- The moving work table of a bench soldering robot, to which fixtures are bolted. 20 a year.
- Datum: centre of the carriage's top; y to the back, z up.
- The carriage supports it on two strips, x 44 to 56 on each side, 120 mm long, with M4 threads at x ±50, y ±45.
- The tip must find table from y -140 to y 60, over at least 180 mm of width.
- A sponge tray stands at x -103.
- A fixed cover lies 4 mm below the table's underside, between the strips.
- Fixtures use M4 screws on a 40 mm grid and need a flat top with nothing proud.
- Load: 5 kg anywhere, front edge included. Flux and hot solder drops land on it.

A flat top with many threads points to a plain plate. I use precision-milled 6061 plate, which comes flat, so only outline and holes are cut; the grid is tapped in a jig. Anodising hardens it against scraping off solder.

The size is 200 x 200 mm, which covers the tip's range and stays 3 mm off the sponge tray. That leaves the front 80 mm beyond the carriage. With 50 N on the edge, the moment is 4 N m and the stress 4000 / (200 x 8² / 6) = 1.9 MPa. The edge sinks about 0.015 mm.

Thickness is set by the screws instead. The four M4 heads sit in 4.5 mm counterbores with 3.5 mm under them, so 8 mm it is. A 6 mm plate would leave 1.5 mm. The 25 grid threads go right through, two diameters long, and none meets a counterbore.

The part in FreeCAD (millimetres):

```python
"""Table. Its origin is the centre of its underside, 40 in front of the centre of the carriage's top; table_at and the screws' places are in the robot's coordinates."""

import FreeCAD as App
import Part
from FreeCAD import Vector

CLEARANCE = {2: 2.4, 2.5: 2.9, 3: 3.4, 4: 4.5, 5: 5.5, 6: 6.6, 8: 9}
COUNTERBORE = {2: 4.4, 2.5: 5.2, 3: 6.2, 4: 8.2, 5: 9.8, 6: 11}
y_carriage_y = 247
table_w, table_t, table_front, table_under = 200, 8, 107, 202
table_l, table_grid, table_screw = 200, 40, (50, 45)


def both(half, about=0):
    return (about - half, about + half)


def spots(xs, ys, z):
    """A place at every combination of the coordinates."""
    return [Vector(x, y, z) for x in xs for y in ys]


table_at = Vector(0, table_front + table_l / 2, table_under)
screw_d, screw_grip = 4, 3.5
screw_spots = spots(both(table_screw[0]), both(table_screw[1], y_carriage_y), table_under)


def bore(d, zs, places, at=Vector()):
    """Holes along the z of places; at is where the piece stands."""
    return [Part.makeCylinder(d / 2, zs[1] - zs[0], p - at + Vector(0, 0, zs[0])) for p in places]


def cleared(d, grip, places, at, top, bottom=0):
    """Clearance holes from bottom to top above the tapped face, counterbored where top is above the head's seat."""
    holes = bore(CLEARANCE[d], (bottom, top), places, at)
    if top > grip:
        holes += bore(COUNTERBORE[d], (grip, top), places, at)
    return holes


table = Part.makeBox(table_w, table_l, table_t, Vector(-table_w / 2, -table_l / 2, 0))
corners = [e for e in table.Edges if abs(e.CenterOfMass.z - table_t / 2) < 1e-6]
table = table.makeFillet(2, corners)

grid = [i * table_grid for i in range(-2, 3)]
table = table.cut(bore(4, (0, table_t), spots(grid, grid, 0)))  # M4
for hole in cleared(screw_d, screw_grip, screw_spots, table_at, table_t):
    table = table.cut(hole)

result = table.removeSplitter()
Part.show(result)
```
